The battery of a small outdoor robot must stay put when the robot hits a kerb. This tray holds it on the deck. Datum: centre of the tray's underside; x and y level, z up (mm).

- Pack: 78 (x) by 66 (y) by 23 high, 235 g. Its edges along x are rounded to 10.
- It lies on a 1.5 pad. Foam strips 50 x 10 x 1.5 line the sides and should be squeezed to about 1.
- Deck: two 4.5 holes at y ±22, within reach from below.
- A strap, 20 wide and 1.5 thick, passes over the pack and down through deck slots centred at x ±42.75.
- The next equipment begins at y +42.
- Knock: 10 g from any side, 23 N.
- The pack must lift straight out.
- Yearly need: 500.

A knock can come from any side, so the tray has four walls. It is cut from 2 mm aluminium, bent up and powder coated. Each wall stops 6 mm short of the outer corners, which keeps the bends apart and leaves open corners with nothing to weld.

Outside it measures 84 × 72 mm. That leaves 1 mm a side round the pack, the squeezed thickness of the foam, and lets the strap run straight down past the walls.

The pack's rounded edges decide the wall height. Resting on pad and sheet, its sides become upright only 13.5 mm above the underside. Walls of 16 mm reach that band; walls under 13.5 mm would meet only the curve, and the pack could ride up. At 23 N near the top, the shorter 60 mm wall bends at 23 × 12/40 = 7 MPa.

Two 4 mm holes take clinched studs whose heads lie flush, so the pad stays flat.

CAD program (build123d, mm):

```python
"""Battery tray. Four walls hold the pack against knocks from any side."""

from math import atan2, cos, sin
from build123d import *

SHEET = 2
BEND_R = 2
CORNER_R = 2
M4 = 4
RELIEF_W = 2
BATTERY_SIZE = (78, 66, 23)
TRAY_PLAY = 1
TRAY_H = 16
STUD_PITCH = 44
TRAY_SIZE = [size + 2 * (TRAY_PLAY + SHEET) for size in BATTERY_SIZE[:2]]
TRAY_WALLS = [size - 2 * (BEND_R + SHEET + RELIEF_W) for size in TRAY_SIZE]  # their lengths, along x and y
TRAY_STUDS = GridLocations(0, STUD_PITCH, 1, 2).local_locations


def turns(line):
    """Heading of each leg of a line, and the angle by which it turns left at each point."""
    headings = [atan2(b[1] - a[1], b[0] - a[0]) for a, b in zip(line, line[1:])]
    return headings, [0, *[b - a for a, b in zip(headings, headings[1:])], 0]


def parallel(line, distance):
    """The line shifted to its left."""
    headings, angles = turns(line)
    middles = [heading + angle / 2 for heading, angle in zip([headings[0], *headings], angles)]
    return [(y - distance * sin(m) / cos(a / 2), z + distance * cos(m) / cos(a / 2)) for (y, z), m, a in zip(line, middles, angles)]


def bent_section(line, side):
    """Section of a bent sheet with one face on the line and its metal to the left (1) or right (-1)."""
    other = parallel(line, side * SHEET)
    with BuildSketch() as section:
        Polygon(*(line + other[::-1])[::side], align=None)
        for a, b, angle in zip(line, other, turns(line)[1]):
            if angle:
                outer, inner = (a, b) if angle * side > 0 else (b, a)
                fillet(section.vertices().sort_by_distance(outer)[0], BEND_R + SHEET)
                fillet(section.vertices().sort_by_distance(inner)[0], BEND_R)
    return section.sketch


sections = [bent_section([(-size / 2, TRAY_H), (-size / 2, 0), (size / 2, 0), (size / 2, TRAY_H)], 1) for size in TRAY_SIZE]
with BuildPart() as tray:
    for plane, section, wall in zip((Plane.XZ, Plane.YZ), sections, reversed(TRAY_WALLS)):
        with BuildSketch(plane):
            add(section)
        extrude(amount=wall / 2, both=True)
    fillet(tray.edges().group_by(Axis.Z)[-1].group_by(SortBy.LENGTH)[0], CORNER_R)
    with Locations(*TRAY_STUDS):
        Hole(M4 / 2)

result = tray.part
```
